In a small load carrier the front of the deck rests on the two wheel springs. One piece per spring holds the spring down, carries a rubber bump ring inside it and props the deck. All heights are from the plane of the spring's upper end.
- Spring: 25 mm outside, 2.5 mm wire, pushing up from below.
- Bump ring: 18 mm outside, 12 mm bore, 24 mm long, bonded on. With the vehicle empty its lower end must hang 1.5 mm above the wheel arm's seat, which is at −42 mm.
- Guide post: 10 mm diameter, coming up the middle. Its end face is at +1 mm, with an M6 thread 15 mm deep.
- Deck pad: rubber, 20 mm diameter, bonded on at +35.5 mm.
- Loads: 500 N down from the deck, 420 N up from the arm.
- Fitted from above; 600 a year.

Everything here is round about one axis, so it is one turned piece, 52 mm long. In 6061 it is light and needs no plating.

From the bottom up, an 18 mm nose reaches down to −16.5 mm, because 42 − 1.5 − 24 leaves the ring its gap. Above it a 19 mm spigot centres the spring's 20 mm bore, and a 28 mm collar, 4 mm thick, takes the coil's end. The body then narrows to 22 mm and runs up to the deck pad.

The 10.1 mm socket slides over 17.5 mm of the post and keeps the cap upright. A screw from the very top would be long, so an 11 mm counterbore sinks its head to +21 mm. A standard M6 x 30 then enters the post by 10 mm, and the head stays well below the pad. Under the pad the top face still has 219 mm², so 500 N presses on it with 2.3 MPa.

CAD program (CadQuery, mm):

```python
"""Spring cap."""

import cadquery as cq

DECK_Z = 160
SKIRT_Z = 33
SHELL_T = 1.5
CLEAR = {3: 3.4, 4: 4.5, 5: 5.5, 6: 6.6, 8: 8.4}
RIB_H = 12
PAD_D, PAD_T = 20, 3
PROP_Z = DECK_Z - SHELL_T - RIB_H - PAD_T
TYRE_D = 140
AXLE_Z = TYRE_D / 2
ARM_FLOOR = -4
SPRING_FITTED = 42
POST_L = 76
BUMP_D = 18
BUMP_L = 24
BUMP_GAP = 1.5
NOSE_L = SPRING_FITTED - BUMP_GAP - BUMP_L
SPIGOT_D, SPIGOT_L, COLLAR_D, COLLAR_T, CAP_SOCKET, CAP_COUNTERBORE = 19, 7, 28, 4, 10.1, 11  # spring cap
SPRING_Z = AXLE_Z + ARM_FLOOR
SPRING_TOP = SPRING_Z + SPRING_FITTED
CAP_SCREW_Z = SKIRT_Z + POST_L + 20


def turned(profile):
    """A round piece, from the corners (diameter, z) of its half section."""
    points = [(d / 2, z) for d, z in profile]
    return cq.Workplane("XZ").polyline(points).close().revolve(360, (0, 0, 0), (0, 1, 0))


CAP_TOP, CAP_FLOOR, CAP_SEAT = PROP_Z - SPRING_TOP, SKIRT_Z + POST_L - SPRING_TOP, CAP_SCREW_Z - SPRING_TOP
SPRING_CAP_OUT = [(BUMP_D - 0.6, -NOSE_L), (BUMP_D, 0.3 - NOSE_L), (BUMP_D, -SPIGOT_L), (SPIGOT_D, 1 - SPIGOT_L), (SPIGOT_D, 0), (COLLAR_D - 1, 0), (COLLAR_D, 0.5),
                  (COLLAR_D, COLLAR_T), (PAD_D + 2, COLLAR_T + 3), (PAD_D + 2, CAP_TOP - 0.5), (PAD_D + 1, CAP_TOP)]
SPRING_CAP_IN = [(CAP_SOCKET + 1, -NOSE_L), (CAP_SOCKET, 0.5 - NOSE_L), (CAP_SOCKET, CAP_FLOOR), (CLEAR[6], CAP_FLOOR),
                 (CLEAR[6], CAP_SEAT), (CAP_COUNTERBORE, CAP_SEAT), (CAP_COUNTERBORE, CAP_TOP)]

result = turned(SPRING_CAP_OUT + SPRING_CAP_IN[::-1])
```
